We need the forearm's last piece on a robot: it holds the ball-shaped wrist from one side only. Its lower end fits the forearm drive, which pilots on 110 mm, 9 mm deep, with twenty radial M3 threads 4.6 mm from the parting plane and a 3 mm radial dowel. Inside our piece the drive goes on, 107.4 mm across up to 31 mm from that plane and narrower beyond. A ring fixed to the forearm, 116.4 mm inside, hides the screws up to 8 mm from the plane, and our piece must turn under it. The wrist's axis crosses 190 mm above that plane. Measured along this axis from the crossing, the ball ends in a flat at 50 mm; a fixed bearing cap, 79.2 mm across with screw heads to 56.5 mm, narrows to 68.8 mm and ends at 71.9 mm. The bearing's inner ring has a 50 mm bore and ends at 70.5 mm, where our piece must clamp it, and the rotating output face inside it lies at 68.1 mm, with eight M3 threads and two 3 mm pins on a 44.5 mm circle. The threads are 4.9 mm deep, and a sensor's track lies right behind them, which no screw may touch. A lug on the cap, 18° wide and out to 39.2 mm radius, lies between 54 and 63.5 mm; it points away from the arm at mid-travel and must be stopped 123° each way. Wires pass through the axis to a plug inside our piece, which must be reached from outside; a cover with two M2.5 screws, 44 mm apart, closes that way. Loads are 55 N m of bending and 100 N m of twist at the lower end, and 38 N m about the wrist axis. Build 100 a year, for indoor use.

Holding the ball from one side asks for a spoon: a round mouth below that flows into a deep head. A hollow A356 sand casting with a 3.4 mm wall gives that form at 100 a year, with milling only where it meets its neighbours.

The head is faced at 51 mm, 1 mm off the ball. Two bores, 80 and 72.6 mm across, clear the fixed bearing cap; the deeper one ends at 72.6 mm, 0.7 mm beyond it. In the middle stands a solid hub with a spigot that enters the bearing's inner ring and seats on the output face. Eight M3 screws and two pins hold it there, and a 34 mm hole lets the wires through. The spigot's shoulder clamps the ring as well: a shim behind the ring is peeled to suit, so that the ring is nipped by 0.02 mm when the spigot seats.

The stop is a block cast onto both hub and wall, so it is held on two sides. The arc milled beside it has relieved ends, which lets the lug bear on a flat flank.

A pear-shaped opening over the hub gives access to the screws and the plug. The lower mouth has a 3.1 mm dowel slot and twenty countersunk holes.

The part in build123d (millimetres):

```python
"""Wrist carrier. The spoon that holds the ball from one side."""

import math
from functools import cache
from typing import NamedTuple
from build123d import *

class Bolts(NamedTuple):
    """A circle of screws or pins: its radius, their diameter, their angles and their length."""

    radius: float
    d: float
    angles: tuple
    length: float = 0


class Lug(NamedTuple):
    """A stop with radial flanks: its radii, its angle and half its width in degrees, its two ends, and the fillet at its root."""

    root_r: float
    tip_r: float
    angle: float
    half: float
    z: tuple
    corner: float = 0


def around(count, first=0):
    return tuple((first + 360 * k / count) % 360 for k in range(count))


CARRIER = 190
PITCH_TRAVEL = 120
OVERTRAVEL = 3
SLIP = 0.02
LEAD_IN = 0.3
PITCH = {2: 0.4, 2.5: 0.45, 3: 0.5, 4: 0.7, 5: 0.8, 6: 1, 8: 1, 10: 0.75, 16: 1}  # M8, M10 and M16 are fine socket threads
CLEAR = {2: 2.4, 2.5: 2.9, 3: 3.4, 4: 4.5, 5: 5.5, 6: 6.6}  # ISO 273 medium
SUNK_HEAD = 2.24  # ISO 10642: head over thread
DOWEL_D = 3
PIN_D = 3
PIN_L = 8
PIN_DEPTH = PIN_L / 2 + 0.5
SKIN_R = 59
WALL = 3.4
CARRIER_ROWS = (  # its head is swelled a little round the wrist's bearing
    (-59, 6, 59, 6, 59), (-59, 20, 59, 16, 59), (-58, 45, 64, 36, 57), (-46, 74, 73, 65, 53), (1, 96, 80, 100, 48),
    (43, 113, 84, 144, 44), (56, 132, 87, 205, 47), (57, 143, 74, 238, 46), (54, 147, 54, 233, 43), (50, 147, 50, 233, 43),
)
LOFT_STEPS, LOFT_POINTS = 28, 24
END_GAP, SEAT, PILOT_R, STOP_R = 0.3, 9, 55, 54  # a shell's end, from the joint's plane
CORE_R, COLLAR, BORED = 52.5, 12, 33  # the thickened mouth of a shell, which is bored as deep as a drive's output reaches
SHELL_ROW = 4.6
SHELL_BOLTS = Bolts(PILOT_R, 3, around(20), 8)  # radial, under the ring
KEY_AT = 315
KEY_SLOT_W = 3.1
RING_T = 0.8
RING_HALF = 8
RING_PLAY = 0.3
FIXED_NECK_R = SKIN_R - RING_T
FREE_NECK_R = FIXED_NECK_R - RING_PLAY
NECK = RING_HALF + 0.6  # the countersink clears the shoulder
RING_SCREWS = Bolts(SKIN_R, 2, (9, 99, 261, 351), 3)
HEAD_Y, HEAD_PLAY, HEAD_BORES, HUB_R, HUB_TOP, HUB_HOLE_R = 51, 0.7, ((40, 57.2), (36.3, 72.6)), 42, 76.5, 17  # the carrier's head
COVER_R = 27
COVER_TAIL_R = 14
COVER_SPAN = 46
COVER_BOLTS = Bolts(22, 2.5, (0, 180), 6)


class Drive(NamedTuple):
    gear: int  # strain wave gear size
    spline_r: float
    spline_z: tuple
    spline_bolts: Bolts
    spline_pins: Bolts | None
    cup_r: float
    cup_face: float
    boss: tuple  # the flexspline's boss: radius, bore radius, thickness
    cup_bolts: Bolts
    cup_pins: Bolts | None
    cam_press: float  # the wave generator's interference, on the radius
    motor: int
    stator_r: float
    stator_z: tuple
    stack_z: tuple  # the laminations
    gap_r: float
    hub_r: float
    floor: float  # the motor housing's rear wall, inside and outside
    back: float
    flange_bolts: Bolts
    lead_holes: Bolts  # for the phases, and for the Hall sensors and the winding's thermistor
    brake: tuple  # radius, length
    brake_bolts: Bolts
    bearing: tuple  # bore radius, outer radius, width
    plate_t: float
    tube_r: float
    tube_seal: tuple  # outer radius, width
    bundle_r: float  # the bore of its grommets
    encoder_r: float
    sensor_z: tuple  # the spokes
    window_r: tuple
    spoke_w: float


SMALL = Drive(
    gear=17, spline_r=30, spline_z=(-20.7, -15.7), spline_bolts=Bolts(27, 3, around(8, 22.5), 10), spline_pins=None, cup_r=21.2, cup_face=-8.2,
    boss=(13.5, 5.5, 3), cup_bolts=Bolts(9.75, 4, around(8, 22.5), 8), cup_pins=None, cam_press=0.015,
    motor=50, stator_r=25, stator_z=(-39.1, -22.7), stack_z=(-35, -26.5), gap_r=17.5, hub_r=15, floor=-39.5, back=-42,
    flange_bolts=Bolts(37.2, 2.5, around(12, 255), 10), lead_holes=Bolts(21, 4, (90, 72)), brake=(16, 12), brake_bolts=Bolts(13.7, 2, around(3, 30), 12),
    bearing=(6, 9, 4), plate_t=1.5, tube_r=4, tube_seal=(5.5, 2.5), bundle_r=2, encoder_r=7.5, sensor_z=(-6.3, -2.4), window_r=(13.5, 19.5), spoke_w=5,
)
RELIEF_R = 2.2
J6_OUT = 70.5
WRIST_CROSS_R = (25, 33)
WRIST_LAND_R = (27, 30.5)
WRIST_CAP_T = 1.4
WRIST_CAP_Z = (-19.5, -16.5)
WRIST_BOLTS, WRIST_SEAT = Bolts(22.25, 3, around(8, 22.5), 12), 5.7  # and the seat of their heads, from the bearing's face; their tips end 1 short of the sensor's track
WRIST_RIM_PINS = Bolts(WRIST_BOLTS.radius, PIN_D, (45, 270))
WRIST_LUG = Lug(WRIST_CROSS_R[1] + WRIST_CAP_T, 39.2, 270, 9, (WRIST_CAP_Z[1], -7), 2.1)  # on the fixed bearing cap; it runs in an arc of the carrier's head
CARRIER_LUG = Lug(34.5, HUB_R, 90, 51, (55.7, J6_OUT))  # cast onto the carrier's hub and wall; that arc's ends are milled in it
DOWN = (Align.CENTER, Align.CENTER, Align.MAX)


def section(*corners):
    """The half section of a round piece, from corners (r, z) or (r, z, chamfer)."""
    points = []
    for k, (r, z, *chamfer) in enumerate(corners):
        here, beside = Vector(r, z), (corners[k - 1], corners[(k + 1) % len(corners)])
        points += [here + (Vector(*other[:2]) - here).normalized() * chamfer[0] for other in beside] if chamfer else [here]
    with BuildSketch(Plane.XZ) as sketch:
        with BuildLine():
            Polyline(*points, close=True)
        make_face()
    return sketch.sketch


def annulus(r0, r1, z0, z1):
    return section((r0, z0), (r1, z0), (r1, z1), (r0, z1))


def sector(r0, r1, angle, half):
    with BuildSketch() as sketch:
        with BuildLine():
            inner = CenterArc((0, 0), r0, angle - half, 2 * half)
            outer = CenterArc((0, 0), r1, angle - half, 2 * half)
            Line(inner @ 0, outer @ 0)
            Line(inner @ 1, outer @ 1)
        make_face()
    return sketch.sketch


def axial(bolts, z, way=1):
    """Places on a face that looks along +z (way 1) or -z."""
    return [Rot(0, 0, a) * Pos(bolts.radius, 0, z) * Rot(0 if way > 0 else 180, 0, 0) for a in bolts.angles]


def radial(angles, r, z):
    return [Rot(0, 0, a) * Pos(r, 0, z) * Rot(0, 90, 0) for a in angles]


def drill(places, d, depth, above=0):
    with Locations(*[place * Pos(0, 0, above) for place in places]):
        Cylinder(d / 2, depth + above, align=DOWN, mode=Mode.SUBTRACT)


def tap_blind(places, d, depth):
    """The thread, and two pitches of core hole under it."""
    drill(places, d, depth)
    drill(places, d - PITCH[d], depth + 2 * PITCH[d])


def countersink(places, d, depth):
    proud = 0.1
    top, foot = SUNK_HEAD * d / 2 + proud, d / 2
    drill(places, CLEAR[d], depth, above=proud)
    with Locations(*[place * Pos(0, 0, proud) for place in places]):
        Cone(foot, top, top - foot, align=DOWN, mode=Mode.SUBTRACT)


ROLL_END = Rot(0, 180, 0)  # z runs down from the parting plane
HEAD_END = Pos(0, 0, CARRIER) * Rot(-90, 0, 0)  # z is the carrier's y


def blend(rows, u):
    """The row at u, 0 to 1, on the smooth curve that the guide rows steer."""
    spans = len(rows) - 3
    knots = [0, 0, 0, *(k / spans for k in range(spans + 1)), 1, 1, 1]
    first = min(max(int(u * spans), 0), spans - 1)
    near = list(rows[first : first + 4])
    for level in (1, 2, 3):
        for k in range(3, level - 1, -1):
            share = (u - knots[first + k]) / (knots[first + k + 4 - level] - knots[first + k])
            near[k] = [a + (b - a) * share for a, b in zip(near[k - 1], near[k])]
    return near[3]


@cache
def limb(rows, wall=0):
    """A shell's outer body, or the room that lies a wall inside it: one loft through fanned ovals."""

    def point(u, a):
        y0, z0, y1, z1, half = blend(rows, u)
        share = (1 - math.cos(a)) / 2
        return Vector(half * math.sin(a), y0 + (y1 - y0) * share, z0 + (z1 - z0) * share)

    def inside(u, a, step=1e-5):
        along = {0: Vector(0, 0, 1), 1: Vector(0, -1, 0)}.get(u, point(u + step, a) - point(u - step, a))
        across = point(u, a + step) - point(u, a - step)
        return point(u, a) - across.normalized().cross(along.normalized()).normalized() * wall

    def quarter(u, first, step=1e-3):
        angles = [math.radians(first + 360 * k / LOFT_POINTS) for k in range(LOFT_POINTS // 4 + 1)]
        ways = [(inside(u, a + step) - inside(u, a - step)) / (2 * step) for a in (angles[0], angles[-1])]
        return Edge.make_spline([inside(u, a) for a in angles], ways, parameters=angles, scale=False)

    return Solid.make_loft([Wire([quarter(i / LOFT_STEPS, first) for first in around(4)]) for i in range(LOFT_STEPS + 1)])


def cover_outline(grow=0, y=HUB_TOP):
    """The pear-shaped outline of the carrier's cover."""
    lean = math.degrees(math.asin((COVER_R - COVER_TAIL_R) / COVER_SPAN))
    a = Vector(COVER_R + grow, 0).rotate(Axis.Z, lean)
    b = Vector(COVER_TAIL_R + grow, 0).rotate(Axis.Z, lean) + Vector(0, COVER_SPAN)
    with BuildSketch(Plane(HEAD_END).offset(y)) as sketch:
        with BuildLine():
            Line(a, b)
            ThreePointArc(b, (0, COVER_SPAN + COVER_TAIL_R + grow), (-b.X, b.Y))
            Line((-b.X, b.Y), (-a.X, a.Y))
            ThreePointArc((-a.X, a.Y), (0, -COVER_R - grow), a)
        make_face()
    return sketch.sketch


def revolve_at(end, sketch, mode=Mode.ADD):
    revolve(end * sketch, Axis(end), mode=mode)


def collar():
    return section((CORE_R, 0), (SKIN_R - 1, 0), (SKIN_R - 1, -COLLAR - 6), (CORE_R, -COLLAR))


def add_neck(end, neck_r):
    revolve_at(end, annulus(0, SKIN_R + 3, -NECK, 0), Mode.SUBTRACT)
    revolve_at(end, annulus(0, neck_r, -NECK, -END_GAP))


def key_slot():
    """The floor of the slot that takes a drive's radial dowel."""
    with BuildSketch(Plane.XY.offset(-SHELL_ROW - DOWEL_D / 2 - 0.3)) as sketch:
        with PolarLocations((PILOT_R + FIXED_NECK_R) / 2, 1, KEY_AT):
            SlotCenterToCenter(FIXED_NECK_R - PILOT_R + 0.6, KEY_SLOT_W)
    return sketch.sketch


def cut_mouth(end, neck_r, angles, seam=None):
    """Pilot bore, stop shoulder, key slot and radial screw holes; on the drive's side also the ring's threads."""
    mouth = (PILOT_R + LEAD_IN, -END_GAP), (PILOT_R, -END_GAP - LEAD_IN), (PILOT_R, -SEAT), (STOP_R, -SEAT), (STOP_R, -BORED)
    revolve_at(end, section((0, -END_GAP), *mouth, (0, -BORED)), Mode.SUBTRACT)
    extrude(end * key_slot(), NECK, mode=Mode.SUBTRACT)
    countersink([end * place for place in radial(angles, neck_r, -SHELL_ROW)], SHELL_BOLTS.d, 5)
    if seam is not None:
        drill([end * Rot(0, 0, seam) * place for place in radial(RING_SCREWS.angles, neck_r, -SHELL_ROW)], RING_SCREWS.d, 5, above=1)


@cache
def carrier_room():
    """The hollow of the wrist carrier, less the hub that is screwed to the wrist and its stop lug"""
    with BuildPart() as room:
        add(limb(CARRIER_ROWS, WALL))
        revolve_at(ROLL_END, collar(), Mode.SUBTRACT)
        revolve_at(HEAD_END, annulus(0, HUB_R, J6_OUT + SMALL.sensor_z[1] - 1.5, HUB_TOP + 20), Mode.SUBTRACT)
        low, high = CARRIER_LUG.z
        extrude(HEAD_END * Pos(0, 0, low) * sector(*CARRIER_LUG[:4]), high - low, dir=(0, 1, 0), mode=Mode.SUBTRACT)
    return room.part


def output_spigot():
    """What enters the inner ring of a wrist bearing and seats on the output face, from the inside out."""
    r, face = WRIST_CROSS_R[0] - SLIP, SMALL.sensor_z[1]
    return (SMALL.window_r[1], face), (r, face, LEAD_IN), (r, 0), (WRIST_LAND_R[0], 0)


def stop_arc(lug, travel, play):
    """The room in which a stop lug runs, relieved at both ends so that its flanks bear flat."""
    half, width = travel + OVERTRAVEL + lug.half, 5
    with BuildSketch() as sketch:
        add(sector(lug.tip_r - width, lug.tip_r + play, lug.angle, half - 2))
        with Locations(*[Rot(0, 0, lug.angle + side * half) * Pos(lug.tip_r - width / 2, -side * RELIEF_R) for side in (1, -1)]):
            SlotCenterToCenter(width, 2 * RELIEF_R)
    return sketch.sketch


def head_arc():
    """The floor of that room in the carrier's head."""
    return HEAD_END * Pos(0, 0, J6_OUT + WRIST_LUG.z[1] + HEAD_PLAY) * stop_arc(WRIST_LUG, PITCH_TRAVEL, HEAD_PLAY)


def point(frame, *local):
    return [round(v, 4) for v in (frame * Pos(*local)).position]


(wide_r, wide_y), (narrow_r, narrow_y) = HEAD_BORES
spigot = [(r, J6_OUT + z, *edge) for r, z, *edge in output_spigot()]
with BuildPart() as carrier:
    add(limb(CARRIER_ROWS))
    add_neck(ROLL_END, FREE_NECK_R)
    add(carrier_room(), mode=Mode.SUBTRACT)
    revolve_at(HEAD_END, annulus(0, wide_r + 9, HEAD_Y - 3, HEAD_Y), Mode.SUBTRACT)
    revolve_at(HEAD_END, section(
        (0, HEAD_Y), (0, HUB_TOP + 1), (HUB_HOLE_R, HUB_TOP + 1), (HUB_HOLE_R, narrow_y), (spigot[0][0], narrow_y), *spigot,
        (spigot[-1][0], narrow_y), (narrow_r, narrow_y), (narrow_r, wide_y), (wide_r, wide_y), (wide_r, HEAD_Y)), Mode.SUBTRACT)
    extrude(head_arc(), HEAD_Y - J6_OUT - WRIST_LUG.z[1] - 1, mode=Mode.SUBTRACT)
    drill([HEAD_END * place for place in axial(WRIST_RIM_PINS, spigot[0][1], -1)], PIN_D, PIN_DEPTH)
    extrude(cover_outline(), 20, mode=Mode.SUBTRACT)
    seats = [HEAD_END * place for place in axial(WRIST_BOLTS, J6_OUT + WRIST_SEAT)]
    drill(seats, CLEAR[WRIST_BOLTS.d], WRIST_SEAT - SMALL.sensor_z[1])
    drill(seats, 6.2, 0, above=3)
    tap_blind([HEAD_END * place for place in axial(COVER_BOLTS, HUB_TOP)], COVER_BOLTS.d, 4.8)
    cut_mouth(ROLL_END, FREE_NECK_R, SHELL_BOLTS.angles)

result = carrier.part
```
